A robotic mower is carried by a hollow handle at its rear, which is open underneath. This part closes it, so that the fingers find a comfortable bar.

Datum: midway between the handle's two screw posts, at their lower ends; x forward, z up.

1. The posts stand at y = ±45, are 8.6 mm across and end at z = 0. They take 4.2 mm thread-forming screws from below.
2. The handle's rear wall leaves 15 mm behind the posts' line, and its roof at least 10 mm above their ends. The front is open for the hand.
3. One hand lifts 18 kg. Allow twice that, 350 N upward, in the middle.
4. No sharp edge or screw head may touch the fingers.
5. Sun, rain and fertiliser, all season.
6. 100,000 a year.

The fingers push this part up against the posts, so the lifting load goes into them as compression and the screws only keep it in place. That allows a light moulded trough in ASA, which stands sunlight.

The trough is 28 mm wide, 136 mm long and 18 mm deep, with 2.4 mm walls and its open side up, under the handle's roof. The lower edges are rounded by 4.5 mm for the fingers. With 350 N in the middle of the 90 mm between posts, the moment is 7.9 N m. On a section of about 4,050 mm⁴ that gives 23 MPa at the upper edge, about half of what ASA bears.

Two hollow towers rise from the floor to the posts. Each has a 9.4 mm well, so the screw head sits deep inside, under 3 mm of material. The sides lean 4 degrees, and everything draws straight up and down without slides.

Need 4 reaches further than the lower edges. Left square, the mouths of the two wells would bite where fingers press, and so would the rim along the open front, which stands in reach about 9 mm below the roof. So both mouths and the whole rim, inside and out, are rounded by 1 mm. The mould parts at the foot of the rim's outer rounding.

Rain blows in at the front, and over a closed floor it would stand nearly 8 mm deep, up to the towers' tops. Two 5 mm holes drain it through the floor at x = 0, y = ±57, outside the towers, where the lift doesn't bend the trough. Their lower edges are rounded likewise.

The part in FreeCAD (millimetres):

```python
"""Handle grip. Closes the handle from below, so that the fingers meet a round bar.
Drawn in the mower's coordinates: the brief's datum lies at (-76, 0, 260)."""

import math
import FreeCAD as App
import Part
from FreeCAD import Vector

WALL = 3
THIN = 2.4
DRAFT = 1
CLEAR = 4.6
HEAD_ROOM = 9.4
HANDLE_POSTS = [(-76, side * 45, 260) for side in (-1, 1)]
GRIP_PLAN, GRIP_Z = [(-90, -68, 12), (-62, -68, 6), (-62, 68, 6), (-90, 68, 12)], (250, 268)
DRAINS, DRAIN_D = [(-76, side * 57) for side in (-1, 1)], 5
SOFT = 1  # radius of the rim and of the holes' mouths, which fingers meet


def lean(height, degrees=DRAFT):
    """What a drafted face gains over its height."""
    return abs(height) * math.tan(math.radians(degrees))


def outline(corners, z=0, grow=0):
    """The wire round a rectangle's corners (x, y, radius), counter-clockwise, grown by so much on every side."""
    points, stops = [Vector(x, y, z) for x, y, _ in corners], []
    for k, point in enumerate(points):
        a = (point - points[k - 1]).normalize()
        b = (points[(k + 1) % len(points)] - point).normalize()
        centre = point + (b - a) * corners[k][2]
        radius = corners[k][2] + grow
        stops.append((centre - b * radius, centre + (a - b).normalize() * radius, centre + a * radius))
    edges = []
    for k, (start, middle, end) in enumerate(stops):
        edges.append(Part.Arc(start, middle, end).toShape())
        edges.append(Part.makeLine(end, stops[(k + 1) % len(stops)][0]))
    return Part.Wire(edges)


def block(corners, root, tip, grow=0, draft=DRAFT):
    """A drafted prism: its outline, grown by grow, lies at root, and it narrows toward tip."""
    ends = [outline(corners, tip, grow - lean(tip - root, draft)), outline(corners, root, grow)]
    return Part.makeLoft(ends, True, True)


def pin(at, d, root, tip, draft=DRAFT):
    """A round post or core of diameter d at its tip, wider toward its root."""
    return Part.makeCone(d / 2 + lean(tip - root, draft), d / 2, tip - root, Vector(at[0], at[1], root))


def bore(at, d, z0, z1):
    return Part.makeCylinder(d / 2, z1 - z0, Vector(at[0], at[1], z0))


def tower(at, root, top):
    """A hollow post that a screw goes up through: what is added, and what is cored out."""
    return pin(at, HEAD_ROOM + 2 * THIN, root, top), [pin(at, HEAD_ROOM, root - 8, top - WALL), bore(at, CLEAR, top - WALL - 1, top + 1)]


low, high = GRIP_Z
bodies = []
for grow, root, floor in ((0, high, low), (-THIN, high + 1, low + THIN)):
    body = block(GRIP_PLAN, root, floor, grow, 4)
    bodies.append(body.makeFillet(4.5 + grow, [e for e in body.Edges if abs(e.CenterOfMass.z - floor) < 0.01]))
grip = bodies[0].cut(bodies[1])

towers = [tower(at, low + 1, at[2]) for at in HANDLE_POSTS]
grip = grip.fuse([post for post, _ in towers]).removeSplitter()
grip = grip.cut([core for _, cores in towers for core in cores])
grip = grip.cut([bore(at, DRAIN_D, low - 1, low + THIN + 1) for at in DRAINS]).removeSplitter()

# the mouths are the full circles in the underside
mouths = [e for e in grip.Edges if abs(e.CenterOfMass.z - low) < 0.01 and len(e.Vertexes) == 1]
rim = [e for e in grip.Edges if abs(e.CenterOfMass.z - high) < 0.01]
result = grip.makeFillet(SOFT, mouths + rim)
Part.show(result)
```
